- Second-stage wheel of a servo gearbox. It turns around a fixed tower that holds its own pin.
- Heights in mm above the gearbox deck.
- Tower: 7.2 diameter up to 4.1, then 4.8 up to 6.3, with a bush flange of 4.2 up to 6.7.
- Driven at 9 centres by a steel pinion: 10 teeth, module 0.3, 20°, profile shift +0.4, full teeth from 2.6 to 5.05. Reduction 5:1.
- Carried by a steel pinion with a toothed stub, 4.24 diameter, from 6.75 to a shoulder at 8.65.
- Neighbours: a wheel below ends at 2.6. A 6.8 mm pinion, 9 away, starts at 5.1, and a wheel above it at 9.1.
- 0.10 N·m at stall, reversing, greased.
- 30,000 a year.

The teeth must run low, beside the tower, while the pinion that carries the wheel sits above it. A hat shape joins the two levels: teeth at the brim, the press fit in the crown.

It is turned from quenched and tempered 42CrMo4 bar, crown first, then hollowed from the other side and hobbed. The brim has 50 teeth at module 0.3 over 1.5 mm, with a −0.4 shift to suit the pinion.

The hollow is 7.8 mm wide and 3.85 mm deep. That leaves 0.3 mm around the tower and about 0.25 mm over the bush. The outside is 9.6 mm, so the wall is 0.9 mm and the next pinion clears it by 0.8 mm.

The crown is 1.7 mm thick with a 4.2 mm bore, 0.04 mm under the stub, whose teeth take the torque. The total height is 5.55 mm, and the crown stays 0.45 mm under the wheel above.

The model, in CadQuery:

```python
"""Second wheel, crown up. z = 0 is the underside of the brim, 3.1 mm above the gearbox deck."""

import math
import cadquery as cq

STAGE_2 = (0.3, 10, 50, 0.03)
PRESSURE_ANGLE, SHIFT, TIP_TRIM = 20, 0.4, 0.1  # in modules: pinions are shifted out, wheels in; pinions' tips are shortened for a sound land
EDGE = 0.15  # lead-in chamfers
STEEL_GRIP = 0.04
PINION_2 = (3, 1.9, 4.2, STEEL_GRIP)
WHEEL_2_T = 1.5
HAT_D, HAT_BORE, HAT_H, HAT_ROOM = 9.6, 7.8, 5.55, 3.85  # the second wheel covers the tower


def polar(radius, degrees):
    return (radius * math.cos(math.radians(degrees)), radius * math.sin(math.radians(degrees)))


def tip_diameter(stage, count):
    """Of the stage's pinion or wheel, by its count of teeth."""
    return stage[0] * (count + 2 + 2 * shift_of(stage, count) - 2 * TIP_TRIM * (count == stage[1]))


def shift_of(stage, count):
    return SHIFT if count == stage[1] else -SHIFT


def gear_outline(stage, count):
    """Involute teeth, the first on +x."""
    module, shift, alpha = stage[0], shift_of(stage, count), math.radians(PRESSURE_ANGLE)
    pitch = module * count / 2
    base, tip, root = pitch * math.cos(alpha), tip_diameter(stage, count) / 2, pitch - module * (1.25 - shift)
    thickness = module * (math.pi / 2 + 2 * shift * math.tan(alpha)) - stage[3]

    def half_tooth(radius):
        roll = math.acos(min(1, base / radius))
        return math.degrees(thickness / (2 * pitch) + math.tan(alpha) - alpha - math.tan(roll) + roll)

    foot, step = max(base, root), 360 / count
    flank = foot + 0.4 * (tip - foot)
    outline = cq.Workplane("XY").moveTo(*polar(root, -half_tooth(foot)))
    for middle in (k * step for k in range(count)):
        if foot > root:
            outline = outline.lineTo(*polar(foot, middle - half_tooth(foot)))
        outline = (
            outline
            .threePointArc(polar(flank, middle - half_tooth(flank)), polar(tip, middle - half_tooth(tip)))
            .threePointArc(polar(tip, middle), polar(tip, middle + half_tooth(tip)))
            .threePointArc(polar(flank, middle + half_tooth(flank)), polar(foot, middle + half_tooth(foot)))
        )
        if foot > root:
            outline = outline.lineTo(*polar(root, middle + half_tooth(foot)))
        outline = outline.threePointArc(
            polar(root, middle + step / 2), polar(root, middle + step - half_tooth(foot))
        )
    return outline.close()


hat = cq.Workplane("XY").circle(HAT_D / 2).extrude(HAT_H)
room = cq.Workplane("XY").circle(HAT_BORE / 2).extrude(HAT_ROOM)

wheel = (
    gear_outline(STAGE_2, STAGE_2[2])
    .extrude(WHEEL_2_T)
    .union(hat)
    .cut(room)
    .faces(">Z")
    .workplane(origin=(0, 0, 0))
    .hole(PINION_2[2])
    .faces(">Z")
    .edges()
    .chamfer(EDGE)
)

result = wheel
```
